Where a welding torch's neck leaves its holder, live and dead metal come within 3 mm of each other. This piece closes that gap against spatter and keeps them apart.

Take X = 0 at the live holder's flat front face, plus forward. A live spigot Ø15.96 comes out to X = 3 and continues as Ø14 under a 0.5 mm insulating sleeve. The dead stainless tube, Ø17 with 0.8 mm wall, begins at X = 6 and must not creep back; the neck is bent with its layers in place, which locks the tube lengthwise. The neck's lengthwise stop is elsewhere, and shims can set the neck up to 0.3 mm farther back than given here. Even then this piece may not touch the holder's face. It carries no load, but gets warm and is hit by spatter. It goes on from the tube's rear end and must stay put without glue. 300 a year.

The piece must insulate, stand heat and shed spatter, and it bears nothing, so soft PTFE is enough. It is a plain turned ring, Ø21 and 16.4 mm long.

The front 11 mm is bored 16.7 mm. That is 0.3 mm under the steel tube, so it grips by its own spring, and must do so warm too. PTFE grows by about 0.000108 per kelvin more than the steel. On Ø17 that takes 17 × 0.000108 × 100 = 0.18 mm at 100 K above the temperature at which the ring was fitted, and 0.12 mm is still left. With a bore only 0.08 mm under the tube, the grip would be gone at 0.08 / (17 × 0.000108) = 44 K. The warm ring could then slide back 0.6 mm and touch the holder's face, which it may not. Behind this bore a web 5.4 mm long is bored only 16.4 mm. The tube's end lands on this 0.15 mm step, which sets how far the ring goes on, while the live spigot passes through with 0.2 mm all round. The step doesn't keep the tube from creeping toward the holder, for the ring would ride along with it; the neck's bend does that.

The rear face stops at X = 0.6, and 0.3 mm is left when the shims set the neck farthest back. That gap makes sure that the neck seats on its own stop and never on the plastic, which would creep. The front outer edge has a 1 mm chamfer.

The part in build123d (millimetres):

```python
"""Collar."""

from collections import namedtuple
from math import hypot
from build123d import *

Round = namedtuple("Round", "outside inside grooves threads", defaults=((), ()))
Arc = namedtuple("Arc", "radius")
SPIGOT_BORE = 16
NECK_D = 17
COLLAR_D, COLLAR_L, COLLAR_WEB = 21, 17, 6
COLLAR_GAP = 0.6  # from the holder's face to the collar's rear face, so that the collar bears nothing
COLLAR_GRIP = 0.3  # the bore's undersize on the steel tube; PTFE grows more than steel, and 0.12 of it is left at 100 K
COLLAR = Round([(COLLAR_GAP, COLLAR_D, 0.3), (COLLAR_L, COLLAR_D, 1)],
               [(COLLAR_GAP, SPIGOT_BORE + 0.4, 0.3), (COLLAR_WEB, SPIGOT_BORE + 0.4), (COLLAR_WEB, NECK_D - COLLAR_GRIP), (COLLAR_L, NECK_D - COLLAR_GRIP, 0.3)])


def outline(corners, inside=False):
    """One side of a turned body as points (x, diameter, radius of the arc that ends there), with its chamfers."""
    points = [c for c in corners if not isinstance(c, Arc)]
    arcs = {b: a.radius for a, b in zip(corners, corners[1:]) if isinstance(a, Arc)}
    face = 2 if inside else -2
    near = [(points[0][0], points[0][1] + face), *points, (points[-1][0], points[-1][1] + face)]
    line = []
    for before, point, after in zip(near, points, near[2:]):
        x, d, *leg = point
        if not leg:
            line.append((x, d, arcs.get(point, 0)))
        for other in (before, after) if leg else ():
            share = leg[0] / hypot(other[0] - x, (other[1] - d) / 2)
            line.append((x + (other[0] - x) * share, d + (other[1] - d) * share, 0))
    return line


def half_section(body):
    """The sketch that is revolved about X: outside, bore and grooves."""
    outer = outline(body.outside)
    inner = outline(body.inside, True) if body.inside else [(outer[0][0], 0, 0), (outer[-1][0], 0, 0)]
    with BuildSketch() as sketch:
        with BuildLine():
            for side in (outer, inner):
                for (x0, d0, _), (x1, d1, radius) in zip(side, side[1:]):
                    RadiusArc((x0, d0 / 2), (x1, d1 / 2), radius) if radius else Line((x0, d0 / 2), (x1, d1 / 2))
            for end in (0, -1):
                Line((outer[end][0], outer[end][1] / 2), (inner[end][0], inner[end][1] / 2))
        make_face()
        for groove in body.grooves:
            with Locations((groove.x + groove.width / 2, (groove.root + groove.top) / 4)):
                Rectangle(groove.width, abs(groove.top - groove.root) / 2, mode=Mode.SUBTRACT)
    return sketch.sketch


with BuildPart() as part:
    revolve(half_section(COLLAR), Axis.X)

result = part.part
```
